Each of 2,000 vacuum capacitors a year is pumped out through one small tube in the side of its copper housing, and the tube must then be sealed for life while the pump still runs. The housing is 56 mm across and has a 5 mm hole with a flat seat, 7.4 mm across and 27.75 mm from the capacitor's axis, where 0.75 mm of wall remains; the joint is made in a furnace at 820 °C. The pump's coupling needs 25 mm of tube beyond the seal, the tool at the pumping station can squeeze but not cut, and the finished end, under a silicone cap for 5 mm tube, must stay within 42 mm of the axis.

Sealing without heat or a valve means squeezing the tube until its walls weld to each other, and soft, clean oxygen-free copper does that. The furnace leaves it annealed.

The tube is 5 mm outside with a 0.6 mm wall, which leaves a 3.8 mm bore for pumping. The jaws flatten it and press the two walls from 1.2 mm together to 0.3 mm, a quarter, over a land 0.6 mm long. As the jaws can't cut, the 25 mm tail is taken off afterwards by wire erosion, at an estimated 8 dollars. The stub ends 35.2 mm from the axis and leaves room for the cap.

The housing's wall alone would give a braze only 0.75 mm long. I add a 7.2 mm shoulder that lies on the flat seat, so the joint gains a ring 1.1 mm wide and the tube stands square. That shoulder is why the part is turned from bar, tail included, and not cut from tube.

The model, in build123d:

```python
"""Exhaust tube. The stub that stays on the envelope; it is made 25 mm longer, for the pump's coupling.

z = 0 is the housing's flat seat, 27.75 mm from the capacitor's axis, and z runs outward.
"""

from build123d import *

BRAZE_GAP = 0.04  # on the diameter of a spigot
TUBE_D, TUBE_WALL, TUBE_IN, TUBE_OUT = 5, 0.6, 2, 7.4
EYELET_D, EYELET_H = 7.2, 1.6
PINCH_FROM, PINCH_W, SEAM = 3, 7.5, 0.02  # the tube flattens until its walls meet
WELD_H, WELD_LAND, WELD_T = 1.2, 0.6, 0.3  # the cold weld: the jaws squeeze both walls to a quarter


def boss(d, z0, z1, mode=Mode.ADD):
    """A cylinder on the axis of the part being built."""
    with Locations((0, 0, (z0 + z1) / 2)):
        Cylinder(d / 2, abs(z1 - z0), mode=mode)


def pinch(inset=0):
    """The length of the exhaust tube over which it goes from round to shut, and on to the edge of its weld."""
    with BuildPart() as taper:
        with BuildSketch(Plane.XY.offset(PINCH_FROM)):
            Circle(TUBE_D / 2 - inset)
        with BuildSketch(Plane.XY.offset(TUBE_OUT - WELD_H)):
            Ellipse(PINCH_W / 2 - 3 * inset, TUBE_WALL + SEAM / 2 - inset)  # the folds at the sides close first
        if not inset:
            with BuildSketch(Plane.XY.offset(TUBE_OUT - WELD_LAND), Plane.XY.offset(TUBE_OUT)):
                Ellipse(PINCH_W / 2, WELD_T / 2)
        loft(ruled=True)
    return taper.part


pinched = True

with BuildPart() as tube:
    boss(TUBE_D - BRAZE_GAP, -TUBE_IN, 0)
    boss(EYELET_D, 0, EYELET_H)
    boss(TUBE_D, EYELET_H, PINCH_FROM if pinched else TUBE_OUT)
    Hole(TUBE_D / 2 - TUBE_WALL)
    if pinched:
        add(pinch())
        add(pinch(TUBE_WALL), mode=Mode.SUBTRACT)

result = tube.part
```
